The lowest deck of a humanoid's chest frame ties the waist to the torso. Datum: the torso's middle, at the deck's underside; x sideways, y rearward.
- Bulkheads stand against it at y = ±52, with 5.5 mm holes at x = ±74, 5 mm up.
- In front, the waist cylinder's bracket is screwed on through the bulkhead, with M5 at x = ±22, 5 mm up.
- Waist truss below: a seat 24 mm wide along y = −40, with M5 threads at x = ±8 and ±90.
- Battery above, 4.4 kg: feet 14 mm across at x = ±60, y = −10 and 35, with M5 threads.
- Plastic skirts: M4 screws into its ends at x = ±108, y = −24 and 22, 5 mm up.
- The cylinder stands on the waist's yoke and pushes the bracket up with 10.3 kN. The truss, hinged to the same yoke at x = ±84, holds the torso down against it.
- Two a year.

Everything here meets a flat plate or its edges, so the deck is one: 7075, 10 mm thick, with outline and windows milled, then drilled and tapped in a jig. A laser would leave fine cracks in this alloy's edges. The thickness comes from the edges. An M5 thread in the middle of 10 mm keeps 2.5 mm of metal on either side.

The plate is 216 × 104 mm. Three windows lighten it, and their places follow the loads. In front a strip 24 mm deep stays whole, which is exactly the truss's seat. There the cylinder's thrust pulls on four M5 screws. The truss's hinges at x = ±84 lie close to the outer two, which take nearly all of it: 10.3 / 2 × 76 / 82 = 4.8 kN each. An M5 screw of grade 12.9 clamps with about 10 kN, so the seat stays shut. Bars 20 mm wide stay between the windows, under the battery's 14 mm feet.

The threads for the bracket are 12 mm deep and the other M5 ones 10 mm. The side windows end 16 mm from the plate's ends, which leaves room for M4 threads 8 mm deep.

The part in CadQuery (millimetres):

```python
"""Floor deck, drawn at its height in the robot: the underside, where the datum lies, is at z = 1000."""

import cadquery as cq

WAIST = (0, -40, 875)  # middle of the waist's turning flange, below the deck; only its y is used here
PITCH = {4: 0.7, 5: 0.8}
CLEAR = {5: 5.5}  # ISO 273, medium
BULKHEAD = 52
DECK = 10
FLOOR_Z = 1000
FLOOR_HALF = 108
DECK_SCREWS = [(x, FLOOR_Z + DECK / 2) for x in (-74, 74)]
TRUSS_SCREWS = [(x, WAIST[1]) for x in (-90, -8, 8, 90)]
BRACKET_SCREWS = [(x, FLOOR_Z + DECK / 2) for x in (-22, 22)]
BATTERY_SCREWS = [(x, y) for x in (-60, 60) for y in (-10, 35)]
FLOOR_SCREWS = (-24, 22)
BOTH = (-1, 1)


def box(u0, u1, v0, v1, radius):
    """A block as thick as the deck, with rounded upright edges."""
    return (
        cq.Workplane("XY", origin=((u0 + u1) / 2, (v0 + v1) / 2, FLOOR_Z))
        .rect(abs(u1 - u0), abs(v1 - v0))
        .extrude(DECK)
        .edges("|Z")
        .fillet(radius)
    )


def tap(face, points, m, depth, way):
    """Blind threads, with their core hole drilled on for the tap's lead; way is the sign of the drilling direction."""
    core = depth + round(2 * PITCH[m] + 0.5)
    thread = face.pushPoints(points).circle(m / 2).extrude(way * depth)
    return thread.union(face.pushPoints(points).circle((m - PITCH[m]) / 2).extrude(way * core))


# A plate between the bulkheads, tapped in both edges for them
result = box(-FLOOR_HALF, FLOOR_HALF, -BULKHEAD, BULKHEAD, 2).cut(box(-50, 50, -28, 36, 8))
for s in BOTH:
    result = result.cut(box(s * 70, s * 92, -26, 36, 6))

# XZ looks along -Y, so a positive way drills towards -Y
front = cq.Workplane("XZ", origin=(0, -BULKHEAD, 0))
back = cq.Workplane("XZ", origin=(0, BULKHEAD, 0))
result = (
    result.cut(tap(front, DECK_SCREWS, 5, 10, -1))
    .cut(tap(back, DECK_SCREWS, 5, 10, 1))
    .cut(tap(front, BRACKET_SCREWS, 5, 12, -1))
)

# Clearance holes for cap screws
result = result.cut(
    cq.Workplane("XY", origin=(0, 0, FLOOR_Z))
    .pushPoints(TRUSS_SCREWS + BATTERY_SCREWS)
    .circle(CLEAR[5] / 2)
    .extrude(DECK)
)

# Shell screws in both ends
for s in BOTH:
    end = cq.Workplane("YZ", origin=(s * FLOOR_HALF, 0, 0))
    result = result.cut(tap(end, [(y, FLOOR_Z + DECK / 2) for y in FLOOR_SCREWS], 4, 8, -s))
```
